A spray nozzle hangs from a drone's arm on a thin carbon rod, and the rod sometimes brushes the crop. Give us the link at its top: it should yield to a knock, bring the rod back upright, and never drop it.

Measured down from the mount's flat underside: a 16 mm spigot, with a 17 mm barb, ends at 16.5 mm. The rod, 16 mm outside, begins at 20 mm. From 48 mm down its side is open for a hose, and must stay clear. Spigot and rod each have a 3 mm cross hole, at 6.5 and 32 mm, both in the same direction, for spring pins 24 mm long.

The nozzle's tip is 255 mm below the mount. Take 10 N sideways there as a usual brush with the crop. Water, sun and crop chemicals reach the part. 1,600 a year.

A length of rubber tube is link and spring in one. I cut it from EPDM, which stands water and sun, and drill the two pin holes in a jig; no mould is needed. Most sprays mixed with water do EPDM little harm, but the oils and solvents in some swell and soften it. Rinse the sleeve after those, and change it if it has swollen or gone soft.

The bore is 15.3 mm, so it grips the 16 mm spigot and rod by stretching. Friction alone might let go in time, so a pin passes through the sleeve at each end. The outside is 24 mm, flush with the pins' ends.

Between spigot and rod 3.5 mm of sleeve is free to bend. With a modulus of about 5 MPa, 10 N at the tip turns the rod by 10 x 237 x 3.5 / (5 x 13,600) = 0.12 rad, some 7 degrees. That is an estimate, to be tried in a crop.

At 42 mm long, the sleeve holds 22 mm of the rod and ends 6 mm above the hose's opening.

The model, in build123d:

```python
"""Rod sleeve. It lets the rod give when it brushes the crop.

Its lower end is at z = 0, and its top, against the mount's underside, at z = 42.
ROD_PIN_Z counts from the arm's axis, 25 above that underside.
"""

from build123d import *

POD_BOTTOM = 16
ROD_BOSS_H = 5.5
ROD_FLANGE = (38, 3.5)
SLEEVE_D = 24
SLEEVE_BORE = 15.3
SLEEVE_L = 42
ROD_PIN_D, ROD_PIN_Z = 3, (-31.5, -57)  # through the sleeve and its spigot, and through the sleeve and the rod
SUB = Mode.SUBTRACT


def rod(d, start, end, mode=Mode.ADD, d2=None):
    """A pin, boss or hole between two points; with d2 it tapers."""
    run = Vector(end) - Vector(start)
    plane = Plane(start, z_dir=run)
    add(Solid.make_cone(d / 2, d2 / 2, run.length, plane) if d2 else Solid.make_cylinder(d / 2, run.length, plane), mode=mode)


def spun(outline, mode=Mode.ADD, at=Plane.XY):
    """A half section of (radius, height) points, revolved about the plane's z axis."""
    section = Face(Wire.make_polygon([(r, 0, z) for r, z in outline]))
    add(at * Solid.revolve(section, 360, Axis.Z), mode=mode)


def make_ring(bore, outside, height):
    """A plain tube, standing on z = 0."""
    with BuildPart() as ring:
        spun([(bore / 2, 0), (outside / 2, 0), (outside / 2, height), (bore / 2, height)])
    return ring.part


ROD_MOUNT_Z = -POD_BOTTOM - ROD_BOSS_H
SLEEVE_TOP = ROD_MOUNT_Z - ROD_FLANGE[1]
SLEEVE_PINS = [z - SLEEVE_TOP + SLEEVE_L for z in ROD_PIN_Z]

with BuildPart() as sleeve:
    add(make_ring(SLEEVE_BORE, SLEEVE_D, SLEEVE_L))
    for z in SLEEVE_PINS:
        rod(ROD_PIN_D, (0, -SLEEVE_D, z), (0, SLEEVE_D, z), SUB)

result = sleeve.part
```
